- Job: one half of a clamp that holds a drone's arm tube between two flat frame plates. A taller half closes the clamp from the other side.
- Datum: the point on the tube's axis at the middle of the clamp.
- Tube: 50 mm outside, 1.5 mm wall, aluminium. It lies at 2° to the plates.
- Plate: its face is 28.95 mm from the datum. It has 4.5 mm holes or M4 nuts 30 mm to each side of the axis, in line with those of the other half and the far plate, and a 4.5 mm hole 14 mm to one side.
- The half must stay on its plate while the tube is slid in or out.
- Load: the tube presses it against the plate with up to 2.1 kN in flight.
- Outdoors, with fertiliser dust and vibration.
- 800 a year.

The 2.1 kN goes from the tube through this half to the plate. Only the two bolts hold the thin plate against it, so the half also bends between them. On a seat 50 mm wide and 10 mm long the pressure is only about 4 MPa. If it is even round the bore, each bolt's 1.05 kN acts 3 mm outside the centre of the 4 mm of metal in the middle. That is 3.2 N m, or about 120 MPa of bending, with 26 MPa of tension on top. 6061-T6 yields at 240 MPa or more, so it would bear the flight load alone. But the bolts' tightening bends the half in the same way. Each must pull with more than 1.05 kN, or the clamp can work loose; at 1 N m an M4 bolt pulls with about 1.25 kN. With the flight load on top that can make 2.3 kN a side, or about 320 MPa. So the 10 mm flat bar must be 7075-T6, which yields at about 460 MPa, and the bolts are tightened to 1 N m and no more. It is milled, tumbled and anodised.

The seat on the plate is cut at 2° to the bore, so the clamp stands square to its tube. The bore is the tube's own 50 mm. The parting face stops 0.4 mm short of the axis, so that two long M4 bolts can squeeze the tube before the halves meet.

With the bolts 60 mm apart, 2.75 mm of metal remains between each hole and the bore. The 70 mm width leaves the same outside. A tapped M4 hole takes the retaining screw. At 14 mm off the axis the metal under the bore is about 8 mm deep, against 4 mm in the middle, which gives the thread its length.

The part in CadQuery (millimetres):

```python
"""Short clamp."""

import math
import cadquery as cq

CLEAR = {3: 3.4, 4: 4.5, 5: 5.5, 6: 6.6}  # ISO 273 clearance holes


def tan(angle):
    return math.tan(math.radians(angle))


DIHEDRAL = 2
CLAMP_SPAN = 60
CLAMP_W, CLAMP_T, CLAMP_BOLTS, CLAMP_GAP = 70, 10, 60, 0.8
CLAMP_SCREW_V = 14  # the screw that keeps each half on its plate while an arm is slid in or out
FRAME_GAP = 60  # between the frame plates
CLAMP_SHORT = FRAME_GAP / 2 - CLAMP_SPAN / 2 * tan(DIHEDRAL)
STUB_D = 50


def clamp_seat(height):
    """The face of a clamp half that lies on a frame plate; its normal points away from the tube."""
    s, c = math.sin(math.radians(DIHEDRAL)), math.cos(math.radians(DIHEDRAL))
    return cq.Plane(origin=(-height * s, 0, -height * c), xDir=(c, 0, -s), normal=(-s, 0, -c))


def clamp_half(height, tapped_at):
    """Half of an arm clamp, about the tube's axis. Each arm has two clamps: turned over, the lower half of one is the upper half of the other."""
    seat = cq.Workplane(clamp_seat(height))
    tube = cq.Workplane("YZ").circle(STUB_D / 2).extrude(CLAMP_T, both=True)
    below_seat = seat.rect(2 * CLAMP_W, 2 * CLAMP_W).extrude(CLAMP_T)
    return (
        cq.Workplane("YZ")
        .center(0, -CLAMP_GAP / 2 - (height + 1) / 2)
        .rect(CLAMP_W, height + 1)
        .extrude(CLAMP_T / 2, both=True)
        .cut(tube)
        .cut(below_seat)
        .copyWorkplane(seat)
        .pushPoints([(0, -v) for v in tapped_at])
        .hole(4)  # M4
        .pushPoints([(0, -CLAMP_BOLTS / 2), (0, CLAMP_BOLTS / 2)])
        .hole(CLEAR[4])
    )


SHORT_CLAMP = (CLAMP_SHORT, (CLAMP_SCREW_V,))

result = clamp_half(*SHORT_CLAMP)
```
